Design the upper half of a clamp for a cylindrical electronics housing.
- Housing: 280 mm outside diameter, anodised aluminium, about 50 kg, held by two such clamps.
- Lower half: a fixed saddle, 20 mm thick along the housing. Its flat top faces lie 2 mm below the housing's axis, with an M10 thread at 170 mm on either side, in the middle of its thickness.
- Load: 490 N per clamp in any direction (2 g).
- The housing must not slide or turn, and is taken out upward for service.
- Salt water to 1,000 m.
- 36 a year.

The load is slight. What matters is a firm grip on a round tube and quick removal. The cap is a half ring cut by laser from 20 mm 6061 plate, the saddle's own thickness, then drilled and anodised.

Its bore has the housing's 280 mm diameter, but its feet stop 2 mm above the axis. With the saddle's 2 mm that leaves a 4 mm slit, so the screws squeeze the tube before the feet can meet.

The band is 21 mm deep. The feet are 20 mm high and reach 190 mm from the axis. An 11 mm hole runs down through each at 170 mm, drilled through the plate's edge with 4.5 mm of metal on either side. There a 16 mm screw head just clears the outside of the band, and a key reaches it from straight above.

The model, in build123d:

```python
"""Housing cradle cap."""

from build123d import *

HEAVY = 20
CRADLE_EAR = 30
CRADLE_SLIT = 4
POD_D = 280
X, Y, Z = Vector(1, 0, 0), Vector(0, 1, 0), Vector(0, 0, 1)
SIDES = (-1, 1)


def at(origin, z=Z, x=None):
    """A place with its z axis, and its x axis where that matters."""
    z = Vector(z).normalized()
    return Location(Plane(origin, x if x is not None else (Y if abs(z.X) > 0.9 else X - z * z.X), z))


def clear(d):
    return {3: 3.4, 5: 5.5, 8: 9, 10: 11, 12: 13.5, 16: 17.5}[d]


def holes(d, places):
    with Locations(*places):
        Hole(d / 2)


diameter = POD_D

bolt, foot = diameter / 2 + CRADLE_EAR, CRADLE_SLIT / 2
with BuildPart() as cap:
    with BuildSketch():
        Circle(diameter / 2 + 21)
        with Locations((0, foot)):
            Rectangle(2 * bolt + 40, diameter, align=(Align.CENTER, Align.MIN), mode=Mode.INTERSECT)
            RectangleRounded(2 * bolt + 40, HEAVY, 3, align=(Align.CENTER, Align.MIN))
        Circle(diameter / 2, mode=Mode.SUBTRACT)
    extrude(amount=HEAVY)
    holes(clear(10), [at((s * bolt, foot, HEAVY / 2), Y) for s in SIDES])

result = cap.part
```
